Please design the top cover of a suction pool cleaner. Coordinates: x from the middle plane, y forward of the front axle, z above the floor.

It closes the lower body (216 wide) above the seam at z 108. It also forms the upper half of the turbine chamber: radius 45 about y −9.5, z 101.5, and 51.2 wide. A 2 mm high tongue stands on the body's chamber rim.

The hose swivel has a 36.4 spigot at y 12; its barbs grip a neck 4 thick with its top at z 155. The body has pilot holes for 4.2 screws at (0, 48) and (±32.2, −30.3). The handle rests over the rear two at z 169.4, and its 30 wide front tab, with a toe hooked forward, enters at y 71.

Keep clear of the front tires (x 114.5 outward) and the rear tires (radius 101.5 about y −142, z 101.5; x 49.5 to 75.5).

At z 101.5 the front axles (17 thick, y 0) and the wheels' pinion shafts (12.7 thick, y ±71) pass out through the sides; the left front shaft also swings 4.7 aft. The turbine's hub (14.5 thick, y −13) leaves the chamber at the same height. The rear supports' arms stand behind y −88. In front of them, at x 80 to 108 on both sides, their tongues reach y −55 and z 123.5, and the body's lugs y −51 and z 122.5; from there the body's walls fall to the seam at y −40. Gears beside the chamber rise to z 121.2, and a cam at x −93 to −87 to z 137.5. The cover must also keep down a loose shaft retainer in the body, at x 74 to 92 and y −19 to 43, with its top at z 111.

Loads: 100 N up at swivel or handle, and 34 kPa of vacuum in the chamber. Sun and pool water. 60,000 a year.

The cover sits in full sun, so it is moulded in ASA, with 2.5 walls and 0.6° draft.

I mould the upper chamber in one with the skin. The chamber's two halves then meet in one joint, the seam, where a rebate laps the body's tongue. Vacuum asks little of the round wall: 0.034 × 45 / 2.5 = 0.6 MPa. The flat side walls bend, and bear more. The well's floor holds them 17 above the seam; even with no support from the tongue they see 3 × 0.034 × (17 / 2.5)² = 4.7 MPa. In front of the chamber's axis the roof is flat too, and 51.2 wide; even as a plain strip held only at its sides, without the neck's ring to stiffen it, it sees 0.75 × 0.034 × (51.2 / 2.5)² = 10.7 MPa. ASA yields at about 40.

The neck is 4 thick with a 36.7 bore, which leaves the swivel 0.15 a side. The side walls stand at x ±110.9, 3.6 from the front tires, and are notched for the axles. A bay in the back starts at y −37.5, so the rear tires pass about 3 behind it.

Each screw hole is cored from both ends and meets at z 135.5, because one long core would open the hole wider at its end. Windows in the well under the handle drain it. A sloping land under the skin takes the toe of the handle's tab. The mould parts along the cover's lower edge and is fed at a bead along the front.

The model, in CadQuery:

```python
"""Shroud."""

from math import acos, atan2, cos, degrees, dist, hypot, radians, sin, tan
import cadquery as cq

TIRE_R = 101.5
AXLE_Z = TIRE_R
WHEELBASE = 142
WALL = 2.5  # of the mouldings
DRAFT = 0.6  # degrees
FAR = 160  # cuts run out to here
PINION = (10, 0.5, 6.3, 3.9)
RING = (152, 0.5, 77.55, 75.2)
HUB_PINION = (12, 0.3, 7.2, 5.05)
IDLER = (33, -0.3, 17.2, 14.95)
DRIVE_GEAR = (34, 0.3, 18.2, 16.05)
IDLER_GAP = 32.4  # both idlers are shifted in, so they stand closer than their pitch circles
MAIN = (-13, AXLE_Z)
DRIVE = ((RING[0] - PINION[0]) / 2, AXLE_Z)
TRANSFER = (-WHEELBASE / 2, AXLE_Z)
IDLER_DROP = radians(26)  # the angle by which the first idler lies below the turbine's axis
IDLER_1 = (MAIN[0] + (HUB_PINION[0] + IDLER[0]) / 2 * cos(IDLER_DROP), AXLE_Z - (HUB_PINION[0] + IDLER[0]) / 2 * sin(IDLER_DROP))
_span, _last = dist(IDLER_1, DRIVE), (IDLER[0] + DRIVE_GEAR[0]) / 2
_turn = atan2(DRIVE[1] - IDLER_1[1], DRIVE[0] - IDLER_1[0]) + acos((IDLER_GAP**2 + _span**2 - _last**2) / (2 * IDLER_GAP * _span))
IDLER_2 = (IDLER_1[0] + IDLER_GAP * cos(_turn), IDLER_1[1] + IDLER_GAP * sin(_turn))
CHAMBER, CHAMBER_R, CHAMBER_HALF = (-9.5, AXLE_Z), 45, 25.6  # off the shaft's axis, so the vanes open wider in front
TROUGH_X = (74, 92)
BACK_Y = -37.5
WING_X = 80
SPLIT_Z = 108
LUG_HALF = 21
GUSSET_Y = (-51, -40)
SCREW_D = 4.2
BOSS_R = 4.6
FRONT_SCREW, REAR_SCREW = (0, 48), (32.2, -30.3)
FRONT_SCREW_Z = 155
SHROUD_X, SHROUD_BACK, SKIRT_Z, EAVE_Z = 110.9, -87.5, 98, 147
ARCH_Y, ARCH_R, ARCH_REAR_R = 1.5, 91.5, 105.5
SCOOP = [(0, 173.5, 137, 150), (16, 173.5, 137, 150), (32, 174, 137, 150), (48, 175, 142, 151), (64, 177.5, 155, 153), (80, 181, 169, 157),
    (96, 185, 182, 161)]  # x; z on top, 85 ahead, 85 behind
SCOOP_RIM = (109.5, 193.5, 172, 163)
WELL_Z, WELL_HALF, WELL_FRONT, WAIST_Z = 127.5, 49, 57, 135.5  # the well under the handle, and where the screw holes' cores meet
PANEL_HALF = (29, 36)  # at the seam and at the handle
COLLAR_TOP = [(80, 120), (80, 150), (58, 160), (42, 168), (28, 174), (-14, 188), (-45, 189.4), (-45, 120)]
CURB_Y, CURB_H, CURB_NOTCHES = (BACK_Y + 1.5, 22), 3.5, (7, -13, -30)  # a notched curb stands on each side of the well
SWIVEL_Y, NECK_R, NECK_Z, NECK_T = 12, 24, 155, 4  # the chamber's outlet
SPIGOT_D = 36.4
CREST = [(36, 52, 176), (52.5, -28, 207), (43, -82, 229)]
FOOT = [(33, 76, 144), (68, 38, 172), (48, -91, 207)]
HANDLE_WALL = 2.3
HANDLE_BLEND = 22
LEDGE_Z = 171.7
LEDGE_HALF = 41.3
TAB_HALF = 15
TAB_Y = 71
TAB_Z, TOE_Y, TOE_Z, TOE_SLOPE = (138, 150), 76, 140, 15  # the tab's ends, its toe's tip, and the degrees by which the toe's back rises


def corners(points, grow):
    """Each corner (u, v) or (u, v, radius), moved outward by grow: where it starts, its middle, its end, its centre and its turn."""
    flat = [cq.Vector(*p[:2]) for p in points]
    way = 1 if sum(a.cross(b).z for a, b in zip(flat, flat[1:] + flat[:1])) > 0 else -1
    found = []
    for k, point in enumerate(points):
        come, go = (flat[k] - flat[k - 1]).normalized(), (flat[(k + 1) % len(flat)] - flat[k]).normalized()
        normals = cq.Vector(come.y + go.y, -come.x - go.x) * way
        at = flat[k] + normals * (grow / (1 + come.dot(go)))
        turn = atan2(come.cross(go).z, come.dot(go))
        radius = point[2] + grow * (way if turn > 0 else -way) if len(point) > 2 and point[2] else 0
        if radius <= 0:
            found.append((at, None, at, None, turn))
            continue
        inward, reach = (go - come).normalized(), radius * tan(abs(turn) / 2)
        centre = at + inward * (radius / cos(turn / 2))
        found.append((at - come * reach, centre - inward * radius, at + go * reach, centre, turn))
    return found


def outline(points, grow=0.0, z=0.0):
    """The closed line through those corners."""
    found, up, edges = corners(points, grow), cq.Vector(0, 0, z), []
    for (start, middle, end, _, _), after in zip(found, found[1:] + found[:1]):
        if middle is not None:
            edges.append(cq.Edge.makeThreePointArc(start + up, middle + up, end + up))
        if (after[0] - end).Length > 1e-6:
            edges.append(cq.Edge.makeLine(end + up, after[0] + up))
    return cq.Wire.assembleEdges(edges)


def prism(points, start, end, plane="XY", grow=0.0):
    """A straight extrusion along the plane's normal."""
    face = cq.Face.makeFromWires(outline(points, grow, start))
    solid = cq.Solid.extrudeLinear(face, cq.Vector(0, 0, end - start))
    return cq.Workplane(obj=solid.moved(cq.Plane.named(plane).location))


def drafted(points, start, end, plane="XY", grow=0.0, angle=DRAFT):
    """An extrusion that is true to size at start and narrows toward end."""
    less = grow - abs(end - start) * tan(radians(angle))
    near, far, low, high = corners(points, grow), corners(points, less), cq.Vector(0, 0, start), cq.Vector(0, 0, end)
    faces = [cq.Face.makeFromWires(outline(points, grow, start)), cq.Face.makeFromWires(outline(points, less, end))]
    for a, b, next_a, next_b in zip(near, far, near[1:] + near[:1], far[1:] + far[:1]):
        if a[1] is not None:
            section = cq.Face.makeFromWires(cq.Wire.makePolygon([a[0] + low, b[0] + high, a[3] + high, a[3] + low], close=True))
            wedge = cq.Solid.revolve(section, abs(degrees(a[4])), a[3], a[3] + cq.Vector(0, 0, a[4]))
            faces += [f for f in wedge.Faces() if f.geomType() == "CONE"]
        if (next_a[0] - a[2]).Length > 1e-6:
            faces.append(cq.Face.makeFromWires(
                cq.Wire.makePolygon([a[2] + low, next_a[0] + low, next_b[0] + high, b[2] + high], close=True)))
    solid = cq.Solid.makeSolid(cq.Shell.makeShell(faces)).fix()
    return cq.Workplane(obj=solid.moved(cq.Plane.named(plane).location))


def parted(points, low, middle, high, plane="XY", grow=0.0, angle=DRAFT):
    """Drafted both ways from a parting line."""
    return drafted(points, middle, low, plane, grow, angle).union(drafted(points, middle, high, plane, grow, angle))


def peg(radius, start, end, at=(0, 0), plane="XY", angle=0.0):
    """A round, true to size at start, that narrows by angle toward end."""
    plane = cq.Plane.named(plane)
    base = cq.Plane(plane.toWorldCoords((*at, start)), plane.xDir, plane.zDir * (1 if end > start else -1))
    height = abs(end - start)
    if angle:
        solid = cq.Solid.makeCone(radius, radius - height * tan(radians(angle)), height)
    else:
        solid = cq.Solid.makeCylinder(radius, height)
    return cq.Workplane(obj=solid.moved(base.location))


def block(x, y, z):
    return cq.Workplane("XY", origin=(min(x), min(y), min(z))).box(abs(x[1] - x[0]), abs(y[1] - y[0]), abs(z[1] - z[0]), centered=False)


def oblong(u, v, radius=0):
    return [(u[0], v[0], radius), (u[1], v[0], radius), (u[1], v[1], radius), (u[0], v[1], radius)]


def mirrored(points):
    """Half an outline, closed by its mirror image."""
    return [*points, *((-p[0], *p[1:]) for p in reversed(points))]


def both(*solids):
    """The features on the right, and their twins on the left."""
    pairs = cq.Workplane("XY")
    for s in solids:
        pairs.add(s).add(s.mirror("YZ"))
    return pairs


RETAINER_Z = AXLE_Z + 9.5
SCREWS = [FRONT_SCREW, REAR_SCREW, (-REAR_SCREW[0], REAR_SCREW[1])]


def bulge(end):
    """The chamber's back, where it stands out between the rear wheels; from the axles' height up or down to end."""
    half = CHAMBER_HALF + WALL + 0.7
    shell = peg(CHAMBER_R + WALL + 0.7, -FAR, FAR, CHAMBER, "YZ").intersect(
        drafted(mirrored([(half + 1.3, BACK_Y + 1.5), (half - 0.2, -60)]), AXLE_Z, end))
    return shell.edges("%ELLIPSE").fillet(2)


def chamber_rim(grow):
    return oblong((-CHAMBER_HALF - grow, CHAMBER_HALF + grow), (CHAMBER[0] - CHAMBER_R - grow, CHAMBER[0] + CHAMBER_R + grow))


def corner_boss():
    """Outline of the right rear screw's boss, in the corner between the chamber and the back wall."""
    x, y = REAR_SCREW
    return [(x - BOSS_R, BACK_Y + 1.9), (x + BOSS_R - 0.2, BACK_Y + 1.9), (x + BOSS_R - 0.2, y + BOSS_R - 0.2, BOSS_R - 0.4),
        (x - BOSS_R, y + BOSS_R - 0.2, 1)]


def scoop_section(x, top, ahead, behind, inset):
    """A section of the hollow that runs over the shroud's back."""
    line = []
    for y in range(-110, 111, 22):
        bend = (top - (ahead if y > 0 else behind)) / 85**2
        line.append(cq.Vector(x, y, top - bend * y * y - inset * 1.1 * hypot(1, 2 * bend * y)))
    below = cq.Wire.makePolygon([line[-1], cq.Vector(x, 110, 60), cq.Vector(x, -110, 60), line[0]])
    return cq.Wire.assembleEdges([cq.Edge.makeSpline(line, parameters=list(range(len(line)))), *below.Edges()])


def skin(inset):
    """The shroud's back: an arch over the front axle, scooped out between two raised rims."""
    crown, front, rear = AXLE_Z + ARCH_R - inset, ARCH_R - inset, ARCH_REAR_R - inset
    arc = lambda radius, angle: (ARCH_Y + radius * cos(radians(angle)), crown - radius + radius * sin(radians(angle)))
    arch = (
        cq.Workplane("YZ", origin=(-FAR, 0, 0))
        .moveTo(*arc(front, 0))
        .threePointArc(arc(front, 45), arc(front, 90))
        .threePointArc(arc(rear, 135), arc(rear, 180))
        .lineTo(ARCH_Y - rear, 80)
        .lineTo(ARCH_Y + front, 80)
        .close()
        .extrude(2 * FAR)
    )
    rows = [(-row[0], *row[1:]) for row in SCOOP[:0:-1]] + SCOOP
    middle = cq.Workplane(obj=cq.Solid.makeLoft([scoop_section(*row, inset) for row in rows]))
    rim = cq.Workplane(obj=cq.Solid.makeLoft(
        [scoop_section(*row, inset) for row in (SCOOP[-1], SCOOP_RIM, (SHROUD_X + 2, *(z + 2 for z in SCOOP_RIM[1:])))], True))
    return arch.intersect(middle.union(both(rim)))


def facet(a, b, c):
    """The plane through three corners of the handle, facing up."""
    normal = (cq.Vector(*b) - cq.Vector(*a)).cross(cq.Vector(*c) - cq.Vector(*a)).normalized()
    return cq.Plane(origin=a, normal=normal if normal.z > 0 else normal * -1)


def above(plane, offset):
    """All that lies above a plane, once it is moved along its normal by offset."""
    return cq.Workplane(plane).workplane(offset=offset).rect(8 * FAR, 8 * FAR).extrude(4 * FAR)


def twin(point):
    return (-point[0], *point[1:])


CREST_PLANE = facet(CREST[0], twin(CREST[0]), CREST[2])


def hull(inset):
    """The handle's outside: eight facets with broad blends."""
    sides = [(CREST[0], FOOT[0], FOOT[1]), (CREST[0], CREST[1], FOOT[1]), (CREST[1], FOOT[1], CREST[2])]
    facets = [*sides, *(tuple(map(twin, s)) for s in sides), (CREST[0], twin(CREST[0]), FOOT[0]), (CREST[2], twin(CREST[2]), FOOT[2])]
    core = block((-FAR, FAR), (-FAR, FAR), (118, 260))
    for corners_of in facets:
        core = core.cut(above(facet(*corners_of), -HANDLE_BLEND))
    core = core.solids()
    return core.union(core.shell(HANDLE_BLEND - inset)).cut(above(CREST_PLANE, -inset))


def bay(grow):
    """The room between the shroud's wings, in which the rear wheels run."""
    plan = mirrored([(WING_X - 0.2, BACK_Y, 7), (WING_X - 0.2, -60, 30), (WING_X + 13, -100), (WING_X + 13, -FAR)])
    return drafted(plan, 95, 200, grow=grow - 0.1, angle=-DRAFT)


def well(grow):
    plan = mirrored([(23, WELL_FRONT, 10), (WELL_HALF - 0.6, 29, 14), (WELL_HALF - 0.6, BACK_Y + 3.5, 2)])
    return drafted(plan, WELL_Z - grow, 200, grow=grow, angle=-DRAFT)


def shroud_body(inset):
    sides = drafted(oblong((-SHROUD_X, SHROUD_X), (SHROUD_BACK - 0.4 - 3 * inset, FAR)), SKIRT_Z - bool(inset), 200, grow=-inset)
    collar = hull(HANDLE_WALL + 0.6 + inset).intersect(prism(COLLAR_TOP, -FAR, FAR, "YZ", -inset))
    return skin(inset).intersect(sides).union(collar).cut(bay(inset))


def upper_chamber(grow):
    """The chamber's upper half, and the neck of its outlet."""
    radius, front, half = CHAMBER_R + grow, CHAMBER[0] + CHAMBER_R + grow, CHAMBER_HALF + grow
    hood = peg(radius, -FAR, FAR, CHAMBER, "YZ").union(prism([(CHAMBER[0], SKIRT_Z), (front + 1, SKIRT_Z),
        (front + 1, AXLE_Z + radius - 0.3, 8 + grow), (CHAMBER[0], AXLE_Z + radius - 0.05)], -FAR, FAR, "YZ"))
    walls = oblong((-half, half), (-70, front))
    if grow > WALL / 2:  # outside: the mould parts at the well's floor
        hood = hood.intersect(parted(walls, SPLIT_Z, WELL_Z - 1, FAR, grow=0.2))
    else:
        hood = hood.intersect(drafted(walls, SPLIT_Z - 1, FAR))
    return hood.union(peg(NECK_R - WALL + grow + 0.3, 135, NECK_Z - NECK_T * (1 - grow / WALL), (0, SWIVEL_Y), angle=1))


def shroud_trims():
    """Openings along the shroud's lower edge: for the body, the lugs, the rear arms, the axles and the pinions."""
    inside = SHROUD_X - WALL - 0.1
    trims = block((-inside, inside), (-FAR, FAR), (0, SPLIT_Z))
    lug = [(GUSSET_Y[1] + 2, 0), (GUSSET_Y[1] + 0.6, SPLIT_Z), (GUSSET_Y[0] - 1, AXLE_Z + LUG_HALF + 2), (SHROUD_BACK + 9, AXLE_Z + LUG_HALF + 2.5),
        (SHROUD_BACK + 8.5, EAVE_Z), (-FAR, EAVE_Z), (-FAR, 0)]
    for x in ((WING_X - 4, inside - 0.4), (0.4 - inside, 4 - WING_X)):
        trims.add(prism(lug, *x, "YZ"))
    notches = [[(-45, 90), (-41, 152, 30), (18, 152, 28), (20, 90)],
        [(TRANSFER[0] - 8, 90), (TRANSFER[0] - 7.7, AXLE_Z + 7.7, 7.5), (TRANSFER[0] + 7.7, AXLE_Z + 7.7, 7.5), (TRANSFER[0] + 8, 90)]]
    trims.add(both(*(prism(n, inside - 1.5, FAR, "YZ") for n in notches)))
    for way, back in ((1, 7.7), (-1, 12)):
        trims.add(prism([(DRIVE[0] - back - 0.3, 90), (DRIVE[0] - back, AXLE_Z + 7.7, 7.5), (DRIVE[0] + 7.7, AXLE_Z + 7.7, 7.5),
            (DRIVE[0] + 8, 90)], way * (inside - 1.5), way * FAR, "YZ"))
    return trims


def ledge(grow):
    """Section of the handle's screw ledge, seen from behind."""
    return prism(mirrored([(LEDGE_HALF - 0.3, LEDGE_Z, 5.5), (LEDGE_HALF, 187), (LEDGE_HALF + 8, 210), (LEDGE_HALF + 8.5, 250)]), -FAR, FAR,
        "XZ", grow)


def tab(points):
    """An outline of (y, z) corners, across the tapered width of the handle's tab."""
    return prism(points, -FAR, FAR, "YZ").intersect(
        prism(mirrored([(TAB_HALF - 1, TAB_Z[0]), (TAB_HALF, TAB_Z[1])]), -FAR, FAR, "XZ"))


def toe(y, above=0.0):
    """A corner on the back of the tab's toe."""
    return y, TOE_Z + (TOE_Y - y) * tan(radians(TOE_SLOPE)) + above


def shroud_windows():
    """Drains in the well's floor, and the slot for the handle's tab."""
    drains = both(*(prism(oblong(x, y, 2.4), WELL_Z - WALL - 0.5, WELL_Z + 0.5)
        for x, y in (((14, 27), (42.5, 47.5)), ((38, 43), (6, 24)), ((38, 43), (-20, -2)))))
    return drains.add(drafted(oblong((-TAB_HALF - 0.3, TAB_HALF + 0.3), (TAB_Y - 3, TAB_Y + 2.7)), 139, 152, angle=-DRAFT))


part = shroud_body(0).cut(well(0)).cut(shroud_body(WALL).cut(well(WALL)))
# A shallow panel down the back
part = part.cut(bay(0.4).intersect(prism(mirrored([(PANEL_HALF[0], SPLIT_Z - 1), (PANEL_HALF[1], LEDGE_Z)]), -FAR, FAR, "XZ")))
part = part.union(upper_chamber(WALL).cut(block((-FAR, FAR), (-FAR, BACK_Y + 1.2), (0, FAR))).add(bulge(FAR)))
curb = drafted(oblong((WELL_HALF + 0.3, WELL_HALF + 2.2), CURB_Y), 170, 200).intersect(prism(COLLAR_TOP, -FAR, FAR, "YZ", CURB_H))
for y in CURB_NOTCHES:
    curb = curb.cut(drafted(oblong((0, FAR), (y - 2, y + 2)), 169, 200, angle=-DRAFT))
part = part.union(both(curb))
# Bead along the front edge; its flat face takes the gate
part = part.union(prism([(ARCH_Y + ARCH_R - 2, SPLIT_Z), (ARCH_Y + ARCH_R + 1.6, SPLIT_Z), (ARCH_Y + ARCH_R + 1.55, SPLIT_Z + 3.1, 0.6),
    (ARCH_Y + ARCH_R - 2, SPLIT_Z + 3.4)], -(SHROUD_X - WALL - 0.2), SHROUD_X - WALL - 0.2, "YZ"))
# Screw bosses, ribs along the middle of the well, and the rib that keeps the shaft retainer down
for end in (SPLIT_Z, FRONT_SCREW_Z):
    part = part.union(peg(BOSS_R + 0.5, WELL_Z - 1, end, FRONT_SCREW, angle=0.8))
part = part.union(both(parted(corner_boss(), SPLIT_Z, WELL_Z - 1, LEDGE_Z - HANDLE_WALL, grow=0.25)))
for y, high in (((BACK_Y + 2, SWIVEL_Y - NECK_R + 1), NECK_Z - 4), ((SWIVEL_Y + NECK_R - 1.5, WELL_FRONT + 1.5), FRONT_SCREW_Z - 5)):
    part = part.union(drafted(oblong((-1.1, 1.1), y), WELL_Z - 1, high))
part = part.union(drafted(oblong((sum(TROUGH_X) / 2 - 0.6, sum(TROUGH_X) / 2 + 0.6), (MAIN[0], IDLER_2[0] - 8)), RETAINER_Z + 0.1, 190,
    angle=-DRAFT).intersect(skin(1)))
part = part.cut(upper_chamber(0))
part = part.cut(peg(SPIGOT_D / 2 + 0.15, NECK_Z - NECK_T - 1, NECK_Z + 1, (0, SWIVEL_Y)))
# Rebate for the body's tongue, and arches over the hub's necks
part = part.cut(drafted(chamber_rim(WALL / 2 + 0.05), SPLIT_Z - 1, SPLIT_Z + 2.2))
part = part.cut(peg(HUB_PINION[2] + 0.5, -CHAMBER_HALF - 4, CHAMBER_HALF + 4, MAIN, "YZ"))
part = part.cut(shroud_trims())
# A land under the skin, for the toe of the handle's tab
part = part.union(tab([toe(TAB_Y + 2, 0.3), toe(TOE_Y + 3, 0.3), toe(TAB_Y + 2, 4)]))
part = part.cut(shroud_windows())
part = part.cut(ledge(HANDLE_WALL + 0.25).intersect(block((-FAR, FAR), (-45, BACK_Y + 3.8), (LEDGE_Z - HANDLE_WALL, 200))))
for at in SCREWS:
    for end in (SPLIT_Z - 1, LEDGE_Z):
        part = part.cut(peg(SCREW_D / 2 + 0.2, WAIST_Z, end, at, angle=-DRAFT))

result = part
```
